Stray light from inside a robot's tower must not reach the two cameras that look out through a window, and this hood shuts it out. It stands on a flat metal bracket; the datum is the bracket's face at the window's centre. An 8 mm hole through the bracket, 4 mm above the datum, has room for the stub of a sprue. The tower's skin lies 36 mm away with an opening of 52 × 158 mm, and a soft seal fills the last 2 mm around it, needing a seat at least 5 mm wide. A colour camera behind the bracket puts a 28 mm lens through at 53 mm up, held by four M3 screws on a 32 mm square whose heads are 5.7 mm wide. A depth camera of 90 × 25 × 25 mm stands upright inside, 28 mm down, on two M3 screws 45 mm apart, with a 12 × 10 mm plug 51 mm above its middle. The colour camera's aim must not drift. Demand is 300 a year.

A deep, thin-walled box with only straight openings suits a simple two-plate mould, and 300 a year justify a small one. I mould it in black ABS.

The walls and floor are 3 mm throughout, so it cools evenly. The sides widen by 2° toward the window, and every hole runs along the mould's opening direction, so there are no slides. The sprue meets the floor's back 4 mm above the datum, where its stub stands in the bracket's hole and the floor still lies flat. The hood is 34 mm deep, which leaves the seal its 2 mm. A rim of 66 × 172 mm gives the seal a seat 7 mm wide around the opening.

Plastic creeps under a screw, and that would tilt the colour camera. Its four screws therefore pass through 7 mm holes and bear on the metal bracket. The depth camera's screws go through 3.4 mm holes, and the camera's own back clamps the hood, so the hood needs no fixings of its own. A slot of 18 × 11 mm lets the plug out to the rear. Left open, it would also let light in: above the plug, 3 × 11 mm would face the tower's inside. I therefore close it with a block of soft black closed-cell foam, 20 × 13 × 5 mm, pressed in from behind once the plug is in place. The block is 2 mm larger than the slot each way, so it holds itself, and it fills both the hood's 3 mm floor and the same slot in the 2 mm bracket. A slit from one edge lets it slip over the plug's 4 mm lead, and a 3 mm hole in its middle closes round the lead.

The model, in build123d:

```python
"""Camera hood."""

from functools import cache
from build123d import *

SIDES = (1, -1)
CORNERS = [(sx, sy) for sx in SIDES for sy in SIDES]
CLEAR = {3: 3.4, 4: 4.5, 5: 5.5, 6: 6.6, 8: 9}
DEPTH_CAMERA = (90, 25, 25)
DEPTH_SCREW_X = 22.5
DEPTH_PLUG = (12, 10, 12)
DEPTH_PLUG_SLOT = (18, 11)
DEPTH_PLUG_X = (DEPTH_CAMERA[0] + DEPTH_PLUG[0]) / 2
WINDOW = (60, 166)
WINDOW_R = 8
HOOD_DEEP, HOOD_WALL, HOOD_LAP, HOOD_DRAFT, HOOD_R, HOOD_HEAD_HOLE = 34, 3, 4, 2, 1, 7
COLOUR_Z = 53
COLOUR_SCREWS = 32
LENS_D = 28
DEPTH_Z = -28


def grid(centre, across, along):
    """The four corners of a rectangle."""
    return [(centre[0] + sx * across / 2, centre[1] + sy * along / 2) for sx, sy in CORNERS]


def pair(centre, dx=0, dy=0):
    return [(centre[0] + s * dx, centre[1] + s * dy) for s in SIDES]


def holes(d, places, depth=None):
    with Locations(*places):
        Hole(d / 2, depth)


def plug_slot(camera):
    """The way for a depth camera's plug, in the wall that the camera stands on."""
    with BuildSketch(Plane(camera)) as slot:
        with Locations((DEPTH_PLUG_X, 0)):
            RectangleRounded(*DEPTH_PLUG_SLOT, 2)
    return slot.sketch


def camera_holes(x, colour_hole):
    holes(LENS_D + 1, [(x, COLOUR_Z)])
    extrude(plug_slot(Pos(x, DEPTH_Z) * Rot(0, 0, 90)), 2 * HOOD_WALL, both=True, mode=Mode.SUBTRACT)  # a foam block closes it round the plug's lead
    holes(colour_hole, grid((x, COLOUR_Z), COLOUR_SCREWS, COLOUR_SCREWS))
    holes(CLEAR[3], pair((x, DEPTH_Z), 0, DEPTH_SCREW_X))


def hood_body(inset):
    """The hood's outside under its rim, or with inset the room in it; both widen toward the window."""
    with BuildPart() as body:
        with BuildSketch(Plane.XY.offset(HOOD_DEEP)):
            RectangleRounded(WINDOW[0] - 2 * (HOOD_LAP - HOOD_WALL + inset), WINDOW[1] - 2 * (HOOD_LAP - HOOD_WALL + inset), WINDOW_R - inset)
        extrude(amount=inset - HOOD_DEEP, taper=HOOD_DRAFT)
        fillet(body.faces().sort_by(Axis.Z)[0].edges(), HOOD_R + HOOD_WALL - inset)
    return body.part


@cache
def make_camera_hood():
    """Keeps stray light from the cameras. The depth camera's back holds it; the colour camera's screws pass it and bear on the bracket."""
    with BuildPart() as hood:
        add(hood_body(0))
        with BuildSketch(Plane.XY.offset(HOOD_DEEP)):
            RectangleRounded(WINDOW[0] + 2 * HOOD_WALL, WINDOW[1] + 2 * HOOD_WALL, WINDOW_R + HOOD_WALL)
        extrude(amount=-HOOD_WALL)
        fillet(hood.faces().filter_by(Plane.XY).sort_by(Axis.Z)[-2].inner_wires()[0].edges(), HOOD_R)
        add(hood_body(HOOD_WALL), mode=Mode.SUBTRACT)
        camera_holes(0, HOOD_HEAD_HOLE)
    return hood.part


result = make_camera_hood()
```
